On an underwater vehicle the slack end of the tether is held against a 16 mm round mast on its way to a plug. This part sits on the mast and backs the clamp.

1. It fills 30 mm of the mast between two 28 mm rings.
2. The tether, 7.6 mm across, passes on the starboard side at mid-height and slopes down 32 degrees toward the stern. It needs a bearing surface 15 mm from the mast's axis, at least 12 mm long.
3. A separate clamp block presses the tether on. Its two M4 screws stand 8.5 mm either side of the tether, square to it, and reach 6.7 mm past the bearing surface.
4. It must be set to any heading on the plain mast, then hold, without marking the starboard side.
5. It carries only the slack tether and the clamp's squeeze; the working pull goes elsewhere.
6. Sea water; 30 a year.

With no working pull to carry, what matters is thread depth and a firm hold on a smooth tube. I turn a 36 mm collar from 6061-T6, 30 mm long, with a 16.1 mm bore. The wall is about 10 mm, enough for proper threads.

A flat milled 15 mm from the axis backs the tether. It comes out about 20 mm wide, so the 12 mm grip lies fully on it despite the slope.

The two M4 holes are set along a line tilted by the tether's 32 degrees. They run into the bore, but the screws stop short of the mast.

Two M8 bolts, each 25 degrees to port of the fore-and-aft line, press the mast against the bore behind the flat. Being 130 degrees apart, they hold it at three places, and the collar can be turned to its heading before they are tightened. The edges have 3 mm chamfers.

The part in FreeCAD (millimetres):

```python
"""Tether collar."""

import math

import FreeCAD as App
import Part
from FreeCAD import Vector

SIDES = (-1, 1)  # above and below the tether
MAST_D = 16
SLEEVE_BORE = MAST_D + 0.1
CLAMP_D = 36
CLAMP_L = 30
CLAMP_FLAT = 15
CLAMP_BOLTS = (205, 335)
JAW_SCREW = 8.5
JAW_THREAD = 12
JAW_SLOPE = 32


def profile(points):
    """Half section (radius, z) to revolve."""
    corners = [Vector(0, r, z) for r, z in points]
    return Part.Face(Part.makePolygon(corners + corners[:1]))


def bush_profile(inner, outer, length, edge):
    a, b = inner / 2, outer / 2
    return profile([(a, 0), (b - edge, 0), (b, edge), (b, length - edge), (b - edge, length), (a, length)])


def radial(angle):
    """Outward direction at an angle around the mast."""
    a = math.radians(angle)
    return Vector(math.cos(a), math.sin(a), 0)


JAW_SEAT = Vector(0, CLAMP_FLAT, CLAMP_L / 2)
JAW_LINE = App.Rotation(Vector(0, 1, 0), JAW_SLOPE).multVec(Vector(0, 0, 1))
JAW_SCREWS = [JAW_SEAT + JAW_LINE * (s * JAW_SCREW) for s in SIDES]

collar = bush_profile(SLEEVE_BORE, CLAMP_D, CLAMP_L, 3).revolve(Vector(0, 0, 0), Vector(0, 0, 1), 360)
collar = collar.cut(
    Part.makeBox(CLAMP_D + 2, CLAMP_D - CLAMP_FLAT, CLAMP_L + 2, Vector(-CLAMP_D / 2 - 1, CLAMP_FLAT, -1))
)
for angle in CLAMP_BOLTS:
    collar = collar.cut(Part.makeCylinder(8 / 2, CLAMP_D, Vector(0, 0, CLAMP_L / 2), radial(angle)))
for spot in JAW_SCREWS:
    collar = collar.cut(Part.makeCylinder(4 / 2, JAW_THREAD, spot, Vector(0, -1, 0)))

result = collar
Part.show(result)
```
